Your piece ties a strut's outer sleeve to its ram, and its inside works as a switch flag. z = 0 is the sleeve's top face, with z up.

The sleeve is 46 mm outside with a 41 mm bore, and has three countersunk M2.5 holes at z = -4.5, 120° apart. A bright liner inside it ends just below z = -10; from there up to z = 20 infrared sensors must see black. Their faces lie 16 mm from the axis and 4.6 mm off the middle, they work from 1 mm of distance, and their corners reach radius 17.2. The ram is 31.96 mm in diameter, with a 34 mm flange whose upper face is at z = 29. Above z = 44 it has spanner flats.

It must lock on the ram at any angle. The load is only the sleeve's guiding force, under 10 N. 720 a year, for dry rooms.

Two fits and a black bore make up this part. Below, a 10 mm spigot of 40.96 mm enters the sleeve and ends where the liner does, so its mouth is the switching edge. Above, a 32 mm bore fits the ram over 10.5 mm between its chamfers. The step between them lands on the ram's flange at z = 29, which sets the height without measuring.

The wide bore is 36 mm. That puts black √(18² - 4.6²) - 16 = 1.4 mm from the sensors and clears their corners by 0.8 mm. It is painted dull carbon black from mouth to step, because plain metal would reflect.

The spigot's wall is only 2.5 mm thick and has to hold M2.5 threads, so I turn the collar from 303 stainless tube. Three M3 set screws lock it at any angle on the ram. The outside is 46 mm, flush with the sleeve, bevelled at the top and nickel-plated.

CAD program (FreeCAD, mm):

```python
"""Collar. Its wide bore trips the reference and the lower limit. It is painted dull carbon black, which is dark in the infrared, from mouth to step, and so are the tips of the sleeve's screws that end in it."""

import FreeCAD as App
import Part
from FreeCAD import Vector

LEAD_IN = 0.5
SEAM = 0.3  # chamfer on both sides of a strut's seams
SLIP = 0.04  # play of a spigot
STROKE = 26  # each way, to the buffers
YOKE_H = 14
TUBE_L = 78
FOOT_L = 22
TUBE_AT = YOKE_H + FOOT_L
HOUSING_AT = TUBE_AT + TUBE_L
RADIAL_ANGLES = (30, 150, 270)
BEARING_W = 6
SHOULDER_Z = 4
BEARING_AT = HOUSING_AT + SHOULDER_Z
LOWER_STOP_L = 5
BUFFER_T = 2
SCREW_AT = BEARING_AT + 2 * BEARING_W + LOWER_STOP_L
NUT_L = 23
NUT_AT = SCREW_AT + BUFFER_T + STROKE
SLEEVE_AT = 75
SLEEVE_D = 46
SLEEVE_L = 82
SLEEVE_BORE = 41
SLEEVE_SCREWS_AT = 152.5
SET_SCREWS_AT = 189
COLLAR_AT = SLEEVE_AT + SLEEVE_L
COLLAR_L, COLLAR_TOP_D, COLLAR_BEVEL_L, COLLAR_MOUTH = 41, 41, 4.5, 1
COLLAR_SPIGOT_L, COLLAR_BORE = 10, 36
RAM_D = 32
RAM_FLANGE_L = 3
RAM_AT = NUT_AT + NUT_L - RAM_FLANGE_L


def round_part(d, z0, z1, low=0.0, high=0.0):
    """A length of shaft with a chamfer at either end; negative chamfers suit a bore."""
    r = d / 2
    return ([(r - low, z0), (r, z0 + abs(low))] if low else [(r, z0)]) + ([(r, z1 - abs(high)), (r - high, z1)] if high else [(r, z1)])


COLLAR_STEP = RAM_AT + RAM_FLANGE_L - COLLAR_AT
COLLAR_OUTSIDE = (round_part(SLEEVE_BORE - SLIP, -COLLAR_SPIGOT_L, 0, LEAD_IN) + round_part(SLEEVE_D, 0, COLLAR_L - COLLAR_BEVEL_L, SEAM)
                  + [(COLLAR_TOP_D / 2, COLLAR_L)])
COLLAR_INSIDE = round_part(COLLAR_BORE, -COLLAR_SPIGOT_L, COLLAR_STEP, -SEAM) + round_part(RAM_D, COLLAR_STEP, COLLAR_L, -LEAD_IN, -COLLAR_MOUTH)


def section(outside, inside):
    """Half the section of a turned piece."""
    points = [Vector(r, 0, z) for r, z in outside + inside[::-1]]
    return Part.Face(Part.makePolygon(points + points[:1]))


def radial(z, angles=RADIAL_ANGLES):
    """Places round the z axis whose own z points outward."""
    return [App.Placement(Vector(0, 0, z), App.Rotation(Vector(0, 0, 1), angle) * App.Rotation(Vector(0, 1, 0), 90))
            for angle in angles]


collar = section(COLLAR_OUTSIDE, COLLAR_INSIDE).revolve(Vector(0, 0, 0), Vector(0, 0, 1), 360)
for place in radial(SLEEVE_SCREWS_AT - COLLAR_AT):
    collar = collar.cut(Part.makeCylinder(2.5 / 2, SLEEVE_D).transformed(place.toMatrix()))
for place in radial(SET_SCREWS_AT - COLLAR_AT):
    collar = collar.cut(Part.makeCylinder(3 / 2, SLEEVE_D).transformed(place.toMatrix()))

result = collar
Part.show(result)
```
